This pinion drives the output wheel of a 3.38 N m servo, and at stall it passes about 1.1 N m. It turns at up to 186 rpm on a fixed 1.99 mm steel pin. From Z = 0 at its lower end, the output wheel's face spans 0 to 4.5; that wheel has 41 teeth of module 0.4, shifted inward by half a module, at 10.8 mm centres, for a ratio of 41:13.

The pinion itself is driven by a steel wheel, 15 mm across, that it carries from Z = 4.8 to 7.25. Fixed parts, including a ball bearing that overlaps this wheel, begin at Z = 7.6, and the wheel must never rub on them. Another gear ends at Z = -0.05. It runs in grease; 100,000 a year are wanted.

About 420 N acts on these teeth, 1,100 / 2.6, so the flanks have to be hard. I use 16MnCr5, hobbed from bar and then case hardened.

The 13 teeth are shifted outward by half a module and are 6.34 mm across the tips. With a 2.02 mm bore, 1.3 mm of steel remains under the roots.

The full teeth run 4.8 mm, just past the output wheel. Above them the teeth are turned down to a 5.6 mm stub, 2.6 mm long, to be pressed into a matching toothed hole in the carried wheel up to the square shoulder. The torque then passes through tooth flanks and not through friction.

The stub ends at Z = 7.4, which is 0.15 mm above the wheel. If the gear rises, this end touches first, and the wheel stays off the bearing.

The model, in FreeCAD:

```python
"""Pinion 3, modelled upside down: z = 0 here is the stub's end, which is Z = 7.4 in the brief."""

import FreeCAD as App
import Part
from FreeCAD import Vector
from math import acos, cos, degrees, pi, radians, sin, tan

MODULE = 0.4
TEETH = 13
SHIFT, PRESSURE_ANGLE = 0.5, 20
TOPPED = 0.06   # taken off the tip diameter, for a land of 0.3 to 0.4 modules
BACKLASH = 0.01

tip_d = round(MODULE * (TEETH + 2 + 2 * SHIFT) - TOPPED, 3)
root_d = round(MODULE * (TEETH - 2.5 + 2 * SHIFT), 3)

WHEEL_3_Z = 33.7
PINION_3_Z = 28.9
TRAIN_TOP = 36.3
PINION_3_L = TRAIN_TOP - PINION_3_Z
STUB_3_D = 5.6
STUB_3_L = TRAIN_TOP - WHEEL_3_Z
BORE_3 = 2.02
BORE_LEAD = 0.15
EDGE_BREAK = 0.2
ORIGIN = Vector(0, 0, 0)
AXIS = Vector(0, 0, 1)


def polar(r, angle):
    return Vector(r * cos(radians(angle)), r * sin(radians(angle)), 0)


def flank(foot, tip, thin):
    """One involute flank between two diameters, as (radius, degrees from the tooth's middle)."""
    pressure = radians(PRESSURE_ANGLE)
    pitch_r = MODULE * TEETH / 2
    base_r = pitch_r * cos(pressure)
    half = (MODULE * (pi / 2 + 2 * SHIFT * tan(pressure)) - thin) / (2 * pitch_r) + tan(pressure) - pressure
    start = max(base_r, foot / 2)
    radii = [start + (tip / 2 - start) * share for share in (0, 0.25, 0.6, 1)]
    return [(r, degrees(half - tan(acos(base_r / r)) + acos(base_r / r))) for r in radii]


def teeth():
    """The outline of a spur gear with rounded roots, a tooth on +X."""
    step = 360 / TEETH
    side = flank(root_d + 0.6 * MODULE, tip_d, BACKLASH)
    (foot_r, foot), (tip_r, land) = side[0], side[-1]
    rising = Part.BSplineCurve()
    rising.interpolate([polar(r, -angle) for r, angle in side])
    falling = Part.BSplineCurve()
    falling.interpolate([polar(r, angle) for r, angle in reversed(side)])
    tooth = [
        rising.toShape(),
        Part.Arc(polar(tip_r, -land), polar(tip_r, 0), polar(tip_r, land)).toShape(),
        falling.toShape(),
        Part.Arc(polar(foot_r, foot), polar(root_d / 2, step / 2), polar(foot_r, step - foot)).toShape(),
    ]
    return Part.Face(Part.Wire([edge.rotated(ORIGIN, AXIS, k * step) for k in range(TEETH) for edge in tooth]))


pinion = teeth().extrude(Vector(0, 0, PINION_3_L))

# The stub is turned down to its diameter, with a lead-in and a square shoulder up to the tips.
# The profile lies on -X, in a gap between two teeth, so its seam splits no tooth.
rim = [
    (STUB_3_D / 2 - EDGE_BREAK, 0),
    (STUB_3_D / 2, EDGE_BREAK),
    (STUB_3_D / 2, STUB_3_L),
    (STUB_3_D / 2 + 1, STUB_3_L),
    (STUB_3_D / 2 + 1, 0),
]
outline = Part.makePolygon([Vector(-r, 0, z) for r, z in rim + rim[:1]])
turned = Part.Face(outline).revolve(ORIGIN, AXIS, 360)
pinion = pinion.cut(turned)

pinion = pinion.cut(Part.makeCylinder(BORE_3 / 2, PINION_3_L + 2, Vector(0, 0, -1)))
pinion = pinion.cut(Part.makeCone(BORE_3 / 2 + BORE_LEAD, BORE_3 / 2, BORE_LEAD))

result = pinion.removeSplitter()
Part.show(result)
```
